The shaft joins a flat spiral spring to the crank that closes a prosthetic hand. Distances run from the front plate's outer face.

| Neighbour | From–to, mm |
|---|---|
| Plastic bush, 6 mm bore | 1.0–5.0 |
| Crank, 7 mm bore, 2 mm cross pin at 8.0 | 5.1–16.3 |
| Lever, stops against a 7 mm round | 18.5–21.5 |
| Latch passing close by | 21.6–23.6 |
| Spring strip, 0.9 mm thick | 25.1–37.1 |
| Back plate's inner face; 8 mm bush hole | 37.5 |
| Plastic bush, 6 mm bore | 38.5–42.5 |

The spring's inner end is straight for 6.8 mm, then bends out at about 1.5 mm radius. It is fitted slack. Someone then winds it 185° by hand from the back, with both plates on, before the crank is pinned. Torque reaches 1.55 N m, and the lever may press with 180 N. Damp; 200 a year.

One slit does two jobs. It is 1 mm wide and runs right across the shaft from 24.6 mm to the back end. The spring's straight end slides into it, and its open end takes the screwdriver that winds the spring once the frame is closed.

Round the spring the shaft is 9 mm thick, so the slit leaves two solid halves, and the shoulder is too big for the back plate's 8 mm hole. The slit's mouth is rounded to 1.5 mm, so the strip bends over a curve and not a corner.

The front part is 6.98 mm for crank and lever stop. A force of 180 N near mid-span gives about 1670 N mm, or 50 MPa. Both ends are 5.96 mm journals for the plastic bushes. A 2 mm hole at 8.0 mm takes the cross pin.

Stainless 303 suits damp and cuts well. It is turned from both ends, slit, rounded at the slit's mouth with a form cutter, drilled and passivated.

The model, in build123d:

```python
"""Rotor shaft. Its z runs from front to back, so the slit's rounded mouth, which is uppermost, lies toward -y."""

import math
from build123d import *

EDGE = 0.3  # broken edges and lead-ins
RUN = 0.04  # play of running fits
SIDE_PLAY = 0.1
END_PLAY = 0.3  # where rolled plate is in the stack
FRAME_T = 4
FRAME_FRONT, FRAME_BACK = -20.5, 21  # the two plates' outer faces, on the hand's own y axis, which runs along the shaft's z
BLOCK_FRONT, BLOCK_BACK = FRAME_FRONT + FRAME_T, FRAME_BACK - FRAME_T
LINER_FLANGE_T = 1
TAIL_T = 4
LINK_T = 2
ROTOR_T = 5
LEVER_T = 3
ROCKER_T = 2
THUMB_Y = BLOCK_FRONT + SIDE_PLAY + LINER_FLANGE_T
LINK_Y = THUMB_Y + TAIL_T + SIDE_PLAY
ROTOR_Y = LINK_Y + LINK_T + SIDE_PLAY
LEVER_LINK_Y = ROTOR_Y + ROTOR_T + SIDE_PLAY
LEVER_Y = LEVER_LINK_Y + LINK_T + SIDE_PLAY
ROCKER_Y = LEVER_Y + LEVER_T + SIDE_PLAY
INSIDE_BACK = BLOCK_BACK - END_PLAY
SHAFT_D, SHAFT_JOURNAL_D, SHAFT_FIT = 7, 6, 0.02
ARBOR_D, ARBOR_SLIT, ARBOR_CORNER_R = 9, 1, 1.5
ROTOR_PIN_D = 2
ROTOR_PIN_Y = -12.5
SPIRAL_W = 12
SPIRAL_Y = INSIDE_BACK - SPIRAL_W - SIDE_PLAY
LOW = (Align.CENTER, Align.CENTER, Align.MIN)


def chamfered(corners):
    """A lathe profile of corners (diameter, z) and (diameter, z, chamfer), as points (radius, z)."""
    at, points = [Vector(c[0] / 2, c[1]) for c in corners], []
    for k, c in enumerate(corners):
        points += [at[k] + (at[j % len(at)] - at[k]).normalized() * c[2] for j in (k - 1, k + 1)] if len(c) > 2 else [at[k]]
    return [(p.X, p.Y) for p in points]


def turned(corners):
    with BuildPart() as piece:
        with BuildSketch(Plane.XZ):
            Polygon(*chamfered(corners), align=None)
        revolve(axis=Axis.Z)
    return piece.part


TANG_R = ARBOR_CORNER_R + ARBOR_SLIT / 2
ARBOR_CORNER = Vector(TANG_R, math.sqrt(ARBOR_D**2 / 4 - TANG_R**2) - ARBOR_CORNER_R)  # the centre of the slit's rounded edge
SHAFT_STEPS = [y - FRAME_FRONT for y in (THUMB_Y, ROCKER_Y + ROCKER_T + END_PLAY + SIDE_PLAY, INSIDE_BACK, FRAME_BACK + LINER_FLANGE_T)]
SHAFT_PROFILE = [(0, 0), (SHAFT_JOURNAL_D - RUN, 0, 2 * EDGE), (SHAFT_JOURNAL_D - RUN, SHAFT_STEPS[0]), (SHAFT_D - SHAFT_FIT, SHAFT_STEPS[0], EDGE), (SHAFT_D - SHAFT_FIT, SHAFT_STEPS[1]),
                 (ARBOR_D, SHAFT_STEPS[1], EDGE), (ARBOR_D, SHAFT_STEPS[2], EDGE), (SHAFT_JOURNAL_D - RUN, SHAFT_STEPS[2]), (SHAFT_JOURNAL_D - RUN, SHAFT_STEPS[3], 2 * EDGE), (0, SHAFT_STEPS[3])]
SLIT_ROUND_FROM = SPIRAL_Y - FRAME_FRONT
SLIT_ROOT = SLIT_ROUND_FROM - ARBOR_SLIT / 2

with BuildPart() as shaft:
    add(turned(SHAFT_PROFILE))
    with Locations((0, 0, SLIT_ROOT)):
        Box(ARBOR_SLIT, 2 * ARBOR_D, SHAFT_STEPS[3], align=LOW, mode=Mode.SUBTRACT)
    with BuildSketch(Plane.XY.offset(SLIT_ROUND_FROM), mode=Mode.PRIVATE) as mouth:
        with Locations((0, -ARBOR_CORNER.Y)):
            Rectangle(TANG_R, ARBOR_D, align=(Align.MIN, Align.MAX))
        with Locations((TANG_R, -ARBOR_CORNER.Y)):
            Circle(ARBOR_CORNER_R, mode=Mode.SUBTRACT)
    extrude(mouth.sketch + mouth.sketch.mirror(Plane.YZ), SHAFT_STEPS[3], dir=(0, 0, 1), mode=Mode.SUBTRACT)
    revolve(mouth.sketch, Axis((0, 0, SLIT_ROUND_FROM), (0, 1, 0)), 180, mode=Mode.SUBTRACT)
    with Locations(Location((0, 0, ROTOR_PIN_Y - FRAME_FRONT), (0, 90, 0))):
        Cylinder(ROTOR_PIN_D / 2, ARBOR_D, mode=Mode.SUBTRACT)

result = shaft.part
```
